- Closes the electrical cabinet of a welding station. Datum: the centre of the cabinet's front, x to the right in the drawing frame, z up.
- Cabinet: 500 × 610 mm outside, with 18 mm rims down both sides.
- Lift-off hinges, with leaves for welding, stand at x = -250, z = ±220. The door opens 120°.
- Quarter-turn latch: 22 mm body at x = 212, z = 0. Its cam grips behind the rim.
- Main switch: a 38 mm round handle base passes through at x = 190, z = 210.
- An M5 earth stud is needed at x = -210, z = -145, clear of the switchgear.
- Heat from two servo drives and a 240 W supply must leave without a fan. Fingers must stay out.
- Workshop air; opened by electricians only.
- 20 a year.

With the cabinet's rims behind it, the door can be a flat plate; folded edges would add four bends for little gain.

- DC01, 2 mm, laser-cut to 498 × 608 mm. That leaves 1 mm inside the cabinet's outline on every side. It weighs about 4.6 kg, light enough to lift off its hinges.
- Thirty slots, 80 × 4 mm, sit in two bands about 450 mm apart in height. Cool air enters low and warm air leaves high, through some 4,700 mm² each. A 4 mm slot keeps fingers out, but not dust; there is no filter.
- A 22.5 mm hole takes the latch. The 41 mm hole gives the switch's handle base 1.5 mm all round, so the door can swing past it.
- A 5 mm hole holds the pressed-in earth stud.
- The rim and vents are chamfered before coating, since hands meet them.

The model, in CadQuery:

```python
"""Cabinet door."""

import cadquery as cq

GUARD_Z = 865
CABINET_W = 500
CABINET_H = 610
DOOR_T = 2
DOOR_VENTS = [(x, z + 12 * k) for x in (-110, 0, 110) for z in (-250, 200) for k in range(5)]
LATCH_AT = (212, GUARD_Z)
RAIL_Z = 1075
MODULES = {"Terminal blocks": (-187, 62, 55), "PLC": (-89, 130, 80), "Safety relay": (0, 45, 115), "Power supply": (47.5, 40, 115),
           "Contactor": (95, 45, 90), "Breaker": (142, 36, 75), "Isolator": (190, 45, 70)}  # x, width, depth
DOOR_EARTH = (-210, 720)

result = (
    cq.Workplane("XZ")
    .rect(CABINET_W - 2, CABINET_H - 2)
    .extrude(-DOOR_T)
    .edges("|Y")
    .fillet(3)
    .pushPoints(DOOR_VENTS)
    .slot2D(80, 4)
    .cutBlind(-DOOR_T)
    .pushPoints([(LATCH_AT[0], LATCH_AT[1] - GUARD_Z)])
    .hole(22.5, DOOR_T)
    .pushPoints([(MODULES["Isolator"][0], RAIL_Z - GUARD_Z)])
    .hole(41, DOOR_T)
    .pushPoints([(DOOR_EARTH[0], DOOR_EARTH[1] - GUARD_Z)])
    .hole(5, DOOR_T)
)
```
